- Holds the inner ring of a large thin bearing onto a turntable's hub, from below.
- The hub is an aluminium ring, 332 mm in the bore, with eight M4 threads on a 342 mm circle in its underside.
- The bearing's inner ring measures 355.6 to 362.9 mm in diameter and stands 0.3 mm below the hub's underside. It is loose on the hub by 0.12 mm, so this part alone must keep it from creeping.
- The outer ring, which doesn't turn with the hub, begins at 367.3 mm.
- A pinion's boss stands inside the hub and reaches a radius of 163 mm. Its teeth pass 7.4 mm below the bearing's lower face.
- Lifting the turntable puts up to 130 N on this joint, and all of it may pull at one side, 210 mm from the axis; otherwise the weight rests on the hub's shoulder.
- Damp, greasy air. Five a year.

A flat ring is enough, because the bearing's 0.3 mm of projection does the clamping: the screws draw the keeper against the steel ring before it can touch the hub.

The outside is 361 mm. That covers 2.7 mm of the inner ring's face all round and stays about 3 mm clear of the outer ring. The bore matches the hub's 332 mm, which keeps 3 mm from the pinion's boss.

I use 3.04 mm 304 sheet. Stainless is stiffer than aluminium for the same thickness, and the screws have to press on the bearing across about 8 mm of overhang. With their heads, the ring takes some 5 mm of the 7.4 above the pinion's teeth. The lift itself is small: 16 N a screw if all eight share it, and 130/8 + 2 × 130 × 210/(8 × 171) = 56 N on the nearest one if it pulls at one side. Should the keeper pry on its inner edge, 5 mm inside the screws and 13 mm inside the bearing's contact, that grows 2.6 times to some 150 N, still little for an M4 screw. Laser cutting makes outline and 4.5 mm holes in one go, and passivating finishes it.

The model, in CadQuery:

```python
"""Bearing keeper."""

import cadquery as cq

GAUGE_11 = 3.04
CLEAR = {2: 2.4, 3: 3.4, 4: 4.5, 5: 5.5}  # clearance holes, ISO 273 medium

HUB_BORE = 332
HUB_D = 361
HUB_SCREW_R = 171
KEEPER_T = GAUGE_11

result = (
    cq.Workplane("XY")
    .circle(HUB_D / 2)
    .circle(HUB_BORE / 2)
    .polarArray(HUB_SCREW_R, 22.5, 360, 8)
    .circle(CLEAR[4] / 2)
    .extrude(KEEPER_T)
)
```
